Task: the driving wheel of a crawler's track chain.

The chain's pitch is 101.6 and its bushes are 28 in diameter. Seven links must wrap half a turn. Between the chain's side links there is 50 of width. The track shoes' inner faces lie 25 outside the line through the pins.

The wheel sits on a drive hub with a pilot of 204 and twelve tapped M12 holes on a 232 circle, evenly spaced astride the axes. The hub's mounting face lies 12.5 from the chain's middle, on the machine's side. The hub gives 2,700 N m, with peaks of 3,700, in both directions at about 10 r/min.

It runs in sharp river sand and will wear, so make the most of each one before it has to be replaced. Twelve a year.

Seven links to a half turn put the pins on a radius of 101.6 / (2 sin 12.86°) = 228.3. At peak torque the chain pulls 16.2 kN.

The wheel is flat, so it is laser-cut from 25 mm wear plate of 450 HB; no hardening follows. It leaves 12.5 to the links on each side. On a 28 bush, 16.2 kN presses with only 23 MPa, so abrasion decides its life.

For that reason it has 28 teeth where 14 would do. The chain takes 14 pins a turn and always uses the same alternate gaps. When these are worn, the chain is moved on by one tooth and runs on fresh flanks.

The gaps have a 14.6 radius, 0.6 more than the bush. Tips stop at 243, about 4.6 short of the shoes. The 204 bore is milled to sit on the pilot, and the twelve 13.5 holes are drilled.

CAD program (CadQuery, mm):

```python
"""Sprocket."""

from math import cos, pi, radians, sin
import cadquery as cq

CLEAR = {3: 3.4, 4: 4.5, 6: 6.6, 8: 9, 10: 11, 12: 13.5, 16: 17.5, 20: 22}  # clearance holes for screws
link_pitch = 101.6
wrap_links = 7
chain_bush_d = 28
pitch_r = link_pitch / 2 / sin(pi / 2 / wrap_links)
sprocket_t, sprocket_tip_r, sprocket_teeth = 25, 243, 4 * wrap_links  # double-cut
hub_d, hub_circle, hub_screws = 204, 232, 12


def polar(r, angle, centre=(0, 0)):
    return centre[0] + r * cos(radians(angle)), centre[1] + r * sin(radians(angle))


def circle_of(d, count, start=None):
    """A bolt circle; it straddles the axes unless a start angle is given."""
    start = 180 / count if start is None else start
    return [polar(d / 2, start + 360 * k / count) for k in range(count)]


seat_r = chain_bush_d / 2 + 0.6
seat = (pitch_r + 0.4, 0)
flank = polar(seat_r, 115, seat)
tip = polar(30, 25, flank)
gap = (
    cq.Workplane("XY")
    .moveTo(*flank)
    .lineTo(*tip)
    .lineTo(tip[0], -tip[1])
    .lineTo(flank[0], -flank[1])
    .threePointArc((seat[0] - seat_r, 0), flank)
    .close()
    .extrude(sprocket_t)
)
gaps = (
    cq.Workplane("XY")
    .polarArray(0, 0, 360, sprocket_teeth)
    .eachpoint(lambda loc: gap.val().moved(loc))
)

sprocket = (
    cq.Workplane("XY")
    .circle(sprocket_tip_r)
    .circle(hub_d / 2)
    .pushPoints(circle_of(hub_circle, hub_screws))
    .circle(CLEAR[12] / 2)
    .extrude(sprocket_t)
    .cut(gaps)
)

result = sprocket
```
